On a reach truck's carriage, one shaft carries the sliding fork frame and lets it tilt by a few degrees. Measured from its middle, it lies in two bushes centred at ±184 mm, holds two tilt arms at ±135 mm, each locked by a set screw with an 8.5 mm tip, and carries the frame's bushes centred at ±295 mm, which slide 60 mm each way and reach 36 mm further out; all bushes have 40 mm lands and 0.2 mm of play on a 69.85 mm bore size. Each frame bush loads it with 26 kN, in grease and at −25 °C, and 200 are needed a year.

The bushes slide and turn on this shaft under load, so it needs a hard, smooth surface. Hardened, ground and chromed shafting comes with one, and only has to be sawn, chamfered and spotted.

The worst place is at a carriage bush with the frame fully to one side. The lever is 171 mm, so the moment is 26.4 kN × 0.171 m = 4.5 kN m, and 69.85 mm of steel sees 135 MPa.

Stiffness matters more. With the frame fully to one side the shaft slopes about 0.17 mm over the outer bush's land. A 50 mm shaft would slope nearly four times as much, use up the 0.2 mm of play and bear on the bushes' edges.

The length of 784 mm just covers the frame's bushes at both ends of their travel. Two blind seats, 9 mm wide and 5 mm deep, take the set screws' tips, so the arms can neither turn nor wander.

Each end has a 1 mm chamfer, because a hard sawn edge would score the bushes as the shaft is pushed through them. The full diameter still reaches 391 mm from the middle, just as far as the frame's bushes go.

The part in build123d (millimetres):

```python
"""Tilt shaft."""

from build123d import *

SHAFT_D = 69.85
SHAFT_HALF = 392
DOG = 5
TILT_Y = 135
WAYS = {"x": (1, 0, 0), "y": (0, 1, 0), "z": (0, 0, 1), "-x": (-1, 0, 0), "-y": (0, -1, 0), "-z": (0, 0, -1)}
HERE = Location()


def prism(axis, a, b, sketch, mode, at=HERE):
    """Extrudes from a to b. Sketches across x are drawn in (y, z), across y in (x, z), across z in (x, y)."""
    plane = {"x": Plane.YZ.offset(a), "y": Plane.XZ.offset(-a), "z": Plane.XY.offset(a)}[axis]
    way = (Location((0, 0, 0), at.orientation) * Pos(WAYS[axis])).position
    extrude(sketch.moved(at * Location(plane)), amount=b - a, dir=way, mode=mode, clean=False)


def discs(d, points):
    return Sketch([Face(Wire.make_circle(d / 2, Plane((u, v, 0)))) for u, v in points])


def boss(axis, a, b, d, points=((0, 0),), at=HERE):
    prism(axis, a, b, discs(d, points), Mode.ADD, at)


def holes(axis, a, b, d, points=((0, 0),), at=HERE):
    prism(axis, a, b, discs(d, points), Mode.SUBTRACT, at)


with BuildPart() as p:
    boss("z", -SHAFT_HALF, SHAFT_HALF, SHAFT_D)
    chamfer(p.edges().filter_by(GeomType.CIRCLE), 1)  # both ends, which pass through the bushes
    holes("y", -SHAFT_D / 2, DOG - SHAFT_D / 2, 9, [(0, s * TILT_Y) for s in (-1, 1)])  # for the set screws' dog points

result = p.part
```
